- The smooth end of an eyeglass temple, resting on the skin behind the ear.
- It goes on a straight end of 1.2 mm spring-steel wire, of which 5.4 mm is available for the joint. The wire gets its strength from cold working, and must not be heated where it leaves the joint.
- It may reach 10 mm beyond the wire's end, so that the folded glasses fit their case.
- Load: up to 1 N of pressure from the head, on the broad face.
- It slides over the ear and through hair each time the glasses are put on.
- Sweat and skin contact; gold-plated together with the wire.
- 40,000 a year, for left and right temples.

A 1.2 mm wire holds too little metal to be pressed into a broad end, and swaging a thicker wire down along the whole temple is a costly extra step. The paddle is therefore its own piece, metal injection moulded in 316 stainless.

It is a flat teardrop, 13.5 mm long, with elliptical sections. It swells from a round 1.6 mm neck to 5.3 x 2.6 mm and tapers again to the tip, so the load is spread. Only a 0.2 mm step to the wire is left at the neck, and its edge is rounded to 0.15 mm so that hair slides past.

A socket 1.2 mm across and 5.5 mm deep is drilled from the neck and takes the bending. The weld goes through a 1 mm window, 4.8 mm in, well away from the mouth where the wire must stay hard. The neck's wall is only 0.2 mm, the price of a slim transition. The shape is symmetric, so one piece fits both sides with its window outward.

CAD program (FreeCAD, mm):

```python
"""Paddle."""

import FreeCAD as App
import Part
from FreeCAD import Vector

END_H = 3.2
TEMPLE_D = 1.2
SOCKET_L, WINDOW_AT, WINDOW_D = 5.5, 4.8, 1
PADDLE = [(0, 1.6, 1.6), (1.5, 2.2, 1.9), (4.5, 4, 2.4), (7.5, 5.3, 2.6), (10, 5.1, 2.4),
          (12, 3.8, 1.8), (13.1, 2.3, 1.2), (13.5, 0.8, 0.4)]
NECK_EDGE = 0.15


def wire_socket():
    """The room for an end of the temple wire, along x from its mouth, with the weld window toward +z."""
    window = Part.makeCylinder(WINDOW_D / 2, END_H, Vector(WINDOW_AT, 0, 0))
    return Part.makeCylinder(TEMPLE_D / 2, SOCKET_L, Vector(0, 0, 0), Vector(1, 0, 0)).fuse(window)


machined = True

# Socketed on the wire, with a rounded neck, rather than swaged from it
socket = wire_socket()
sections = [
    Part.Wire(Part.Ellipse(Vector(along, width / 2, 0), Vector(along, 0, thickness / 2),
                           Vector(along, 0, 0)).toShape())
    for along, width, thickness in PADDLE
]
paddle = Part.makeLoft(sections, True, False, False, 8)
neck = min(paddle.Faces, key=lambda face: face.CenterOfMass.x)
paddle = paddle.makeFillet(NECK_EDGE, neck.Edges)
if machined:
    paddle = paddle.cut(socket)

result = paddle
Part.show(result)
```
